A lifting arm's head stands on top of its mast, and must come off for repair. Please design the piece for that joint, one shape for both halves.

Datum: the mast's axis, with x along the arm.

- Below, one piece sits on the end of the mast, a tube of 159 with a 4.5 wall.
- Above, the other carries two upright cheeks, 10 thick and 170 long in x, centred. Their inner faces lie at y = ±63.
- The joint takes about 1.4 kN m of bending in the arm's plane, and is pressed together by about 8 kN.
- The fitter works from above, past the cheeks, with ordinary tools.

Build rate: 60 machines, so 120 pieces a year.

The cheeks decide the bolt pattern. On a 205 circle, six even M12 bolts starting at 30° would put a head's corner 2 mm from a cheek's end, and starting at 0° 5 mm from its outer face, with no room for weld and socket. So the bolts stand in groups: three at each end between the cheeks, at 0 and ±24°, and two outside each cheek, at 13° either side of the y axis. That keeps at least 10 mm between heads and cheeks.

Ten bolts are ample: 2 × 1.4 kN m / (10 × 0.1025 m) is under 3 kN each.

The bore is 116. Its edge at 58 lies inside the cheeks' faces at 63, so both cheeks stand on solid plate. The outside is 240.

I cut the ring from 20 mm S235 by laser. After welding the joint face is machined to 18, square to the mast, and the 13.5 holes are drilled in a jig.

The model, in build123d:

```python
"""Mast flange."""

from math import cos, radians, sin
from build123d import *

CLEAR = {4: 4.5, 5: 5.5, 6: 6.6, 8: 9, 10: 11, 12: 13.5, 14: 15.5, 16: 17.5}  # ISO 273
FLANGE_D, FLANGE_T, FLANGE_R = 240, 18, 102.5
MAST_BORE = 116
MAST_BOLT = 12
MAST_BOLTS = [-24, 0, 24, 77, 103, 156, 180, 204, 257, 283]


def polar(r, angles):
    return [(r * cos(radians(a)), r * sin(radians(a))) for a in angles]


def round_plate(d, t, bore, *patterns):
    """A flange or disc; each pattern is a hole's diameter and its places."""
    with BuildPart() as plate:
        with BuildSketch():
            Circle(d / 2)
            Circle(bore / 2, mode=Mode.SUBTRACT)
            for hole, places in patterns:
                with Locations(*places):
                    Circle(hole / 2, mode=Mode.SUBTRACT)
        extrude(amount=t)
    return plate.part


result = round_plate(FLANGE_D, FLANGE_T, MAST_BORE, (CLEAR[MAST_BOLT], polar(FLANGE_R, MAST_BOLTS)))
```
